Four air lines at up to 0.5 MPa pass through a post at the front corner of a resist pump, with an M5 push-in fitting (8 mm body, 3.5 mm stud) on its front and another on its rear for each line. Heights count from the case's underside: the lines lie at 25.5, 35.5, 76 and 86 mm, the post stands on the base sheet at 1.5 mm over an M3 screw that enters 6.5 mm, 2.5 mm behind the front face, and a cover's flange is screwed to that face with M3 at 95 mm. A panel lies 6 mm behind the front face, with M3 screws at 12, 56 and 104 mm and openings 21 mm high round each pair of lines; neighbours leave 11 mm of width, solvent vapour calls for an earth, and 800 are needed a year.

Two fittings meet in each port, and their studs need 2 x 3.5 = 7 mm of thread. The panel, however, lies only 6 mm behind the front face. The bar is therefore 10 mm thick at the ports and 6 mm elsewhere. The thick pads are 20 mm long and pass through the panel's openings with 0.5 mm at each end.

Drawn 10 mm square bar of aluminium 6061 already has the pads' thickness and fits the 11 mm of width. It is sawn to 106.5 mm, milled down only outside the pads, then drilled and tapped. The 10 mm between neighbouring ports leaves 2 mm between the fittings' bodies.

Air pushes on a fitting with only π x 2.5² x 0.5 = 10 N, which is little for an M5 thread. Four M3 threads through the thin parts take panel and flange. A fifth, 7 mm deep, takes the base screw; its mouth is eased for the countersunk head. With a 7.5 mm thread and the usual three pitches of core beyond it, core and drill point would end at 1.5 + 9 + 0.45 = 10.95 mm and break by 0.45 mm into the lowest panel thread, which begins at 12 - 1.5 = 10.5 mm. The core is therefore only 8 mm deep, which leaves 0.55 mm between the two holes. The thread still takes the screw's 6.5 mm, but with two pitches of core beyond it, it needs a bottoming tap. The bar is anodised, with masked places for the earth.

The model, in CadQuery:

```python
"""Air port bar. The post at the port end: four M5 bulkhead ports."""

import math
import cadquery as cq

PITCH = {1.6: 0.35, 2: 0.4, 3: 0.5, 4: 0.7, 5: 0.8, 8: 1}
DRILL_POINT = 140
EASED = 3.8
FOOT_THREAD = 7  # for an M3 screw that enters by 6.5 at most
SHEET, COVER = 1.5, 1
AIR_PORT_Z = {"supply": 25.5, "exhaust": 35.5, "gas": 76, "nozzle": 86}  # the last pilots the track's nozzle valve
BAR_T, BAR_W, BAR_CHAMFER, BAR_SCREW_X, FLANGE_SCREW_Z = 6, 10, 0.5, 3.5, 95
BAR_TOP, PAD_T, PAD_LENGTH = 108, 10, 20  # a pad behind each pair of ports gives both fittings a full thread
PAD_Z = [(AIR_PORT_Z[low] + AIR_PORT_Z[high]) / 2 for low, high in (("supply", "exhaust"), ("gas", "nozzle"))]
PANEL_SCREW_Z = (12, 56, 104)


def cross_holes(zs, size, length):
    """A row of through threads along x, cut to their full size."""
    return cq.Workplane("YZ").pushPoints([(0, z) for z in zs]).circle(size / 2).extrude(length)


def base_screw_hole(size, length, mouth):
    """The core runs two pitches further, for a bottoming tap; a third would all but reach the lowest panel thread."""
    r, wide = (size - PITCH[size]) / 2, size / 2
    depth = length + 2 * PITCH[size]
    tip = r / math.tan(math.radians(DRILL_POINT / 2))
    return (
        cq.Workplane("XZ", origin=(BAR_SCREW_X - COVER, 0, SHEET))
        .polyline([(0, 0), (mouth / 2, 0), (wide, mouth / 2 - wide), (wide, length),
                   (r, length), (r, depth), (0, depth + tip)])
        .close()
        .revolve(360, (0, 0, 0), (0, 1, 0))
    )


bar = (
    cq.Workplane("XY", origin=(0, 0, SHEET))
    .box(BAR_T, BAR_W, BAR_TOP - SHEET, centered=(False, True, False))
    .edges("|Z and <X")
    .chamfer(BAR_CHAMFER)
)
pads = (
    cq.Workplane("YZ", origin=(BAR_T, 0, 0))
    .pushPoints([(0, z) for z in PAD_Z])
    .rect(BAR_W, PAD_LENGTH)
    .extrude(PAD_T - BAR_T)
)

result = (
    bar.union(pads)
    .cut(cross_holes(AIR_PORT_Z.values(), 5, PAD_T))  # air ports
    .cut(cross_holes((*PANEL_SCREW_Z, FLANGE_SCREW_Z), 3, BAR_T))  # panel and flange screws
    .cut(base_screw_hole(3, FOOT_THREAD, EASED))
)
```
